Twin V-belts on the side of a flail head run inside a casing, and this piece closes its outer side. The casing's wall is a 2 mm steel band. Its outside follows the tangents round three circles: 70 mm radius about the rotor's axis, 70 mm about a second shaft 228.3 mm away, and 56 mm about a point 120 mm along the line between them and 98 mm to one side. On the other side of that line, 20 mm off it, two 16 mm posts stand 74 and 154 mm along, tapped M8 and level with the band's outer rim. The nearest moving part or bolt end is 18 mm inside the rim. Hands, branches and thrown grit reach the casing, which comes off for belt changes. 300 a year.

Nothing inside comes nearer than 18 mm, so a flat sheet will do, without a pressed bulge. It is 2 mm DC01, like the band, laser cut and welded to it, so that the casing comes off as one piece.

The outline runs along the middle of the band's wall, 1 mm inside its outer face. The face therefore rests on the rim all round, and the 1 mm step gives the weld a corner to lie in without standing proud.

Two 9 mm holes take M8 bolts into the posts, 80 mm apart. The posts carry the sheet near its middle, so a knock does not push it onto the belts. The rim's edges are broken by 0.3 mm, because this is the outermost face of the head.

The model, in build123d:

```python
"""Casing face."""

from collections import defaultdict
from math import acos, atan2, cos, degrees, hypot, radians, sin
from build123d import *

Z = Vector(0, 0, 1)
CLEAR = {3: 3.4, 4: 4.5, 5: 5.5, 6: 6.6, 8: 9, 10: 11, 12: 13.5, 16: 17}  # clearance holes, ISO 273
SEAM = 0.5  # gap of a welded sheet seam
EDGE_BREAK, EDGE_LEAST = 0.3, 20  # small laser-cut pieces are tumbled and large blanks brushed; the break is drawn on those that a hand meets, and edge=0 gives them as cut
CROSS = (-149, 173)
CASING_R = 70
CASING_T = 2
PILLARS = [(74, 20), (154, 20)]
SIDE_IDLER = (120, -83)
IDLER_SLOT = (-45, -98)
CASING_LOBE = 56


def way2(angle):
    """A direction in the side view, up from +x."""
    return Vector(cos(radians(angle)), 0, sin(radians(angle)))


def holes(points, d):
    with Locations(*points):
        Circle(d / 2, mode=Mode.SUBTRACT)


def break_edges(plate, edge, least=EDGE_LEAST, open_holes=(), seams=()):
    """Chamfers the plate that is being built, on both faces: cut edges longer than least, large holes and the open holes, but not the roots of the seams."""
    normals = defaultdict(list)
    for face in plate.faces():
        for rim in face.edges():
            if rim.is_closed:
                wanted = rim.radius > least or any((rim.arc_center - p).length < least for p in open_holes)
            else:
                wanted = rim.length > least and all(rim.distance_to(p) > 2 * SEAM for p in seams)
            if wanted:
                normals[rim].append(face.normal_at(rim @ 0.5))
    if edge:
        chamfer([rim for rim, pair in normals.items() if abs(pair[0].dot(pair[-1])) < 0.01], edge)


def wrap(wheels):
    """A band round wheels (x, y, radius), anticlockwise; a negative radius runs on its back. Gives straights and arcs."""
    normals = []
    for (x0, y0, r0), (x1, y1, r1) in zip(wheels, wheels[1:] + wheels[:1]):
        normals.append(atan2(y1 - y0, x1 - x0) - acos((r0 - r1) / hypot(x1 - x0, y1 - y0)))
    out = lambda a: Vector(cos(a), sin(a))
    edges = []
    for i, (x, y, r) in enumerate(wheels):
        a, b, (x1, y1, r1) = normals[i - 1], normals[i], wheels[(i + 1) % len(wheels)]
        edges += [Edge.make_tangent_arc(Vector(x, y) + out(a) * r, Z.cross(out(a)), Vector(x, y) + out(b) * r),
                  Edge.make_line(Vector(x, y) + out(b) * r, Vector(x1, y1) + out(b) * r1)]
    return edges


CROSS_GAP, CROSS_ANGLE = hypot(*CROSS), degrees(atan2(CROSS[1], CROSS[0]))
in_casing = lambda a, b: (lambda p: (p.X, p.Z))(way2(CROSS_ANGLE) * a + way2(CROSS_ANGLE - 90) * b)
CASING = [(0, 0, CASING_R), (CROSS_GAP, 0, CASING_R), (SIDE_IDLER[0], IDLER_SLOT[1], CASING_LOBE)]  # its three round ends


def casing_outline(inset=0):
    return Face(Wire(wrap([(*in_casing(a, b), r - inset) for a, b, r in CASING])))


edge = EDGE_BREAK

with BuildPart() as face:
    with BuildSketch():
        add(casing_outline(CASING_T / 2))
        holes([in_casing(*p) for p in PILLARS], CLEAR[8])
    extrude(amount=CASING_T)
    break_edges(face, edge)

result = face.part
```
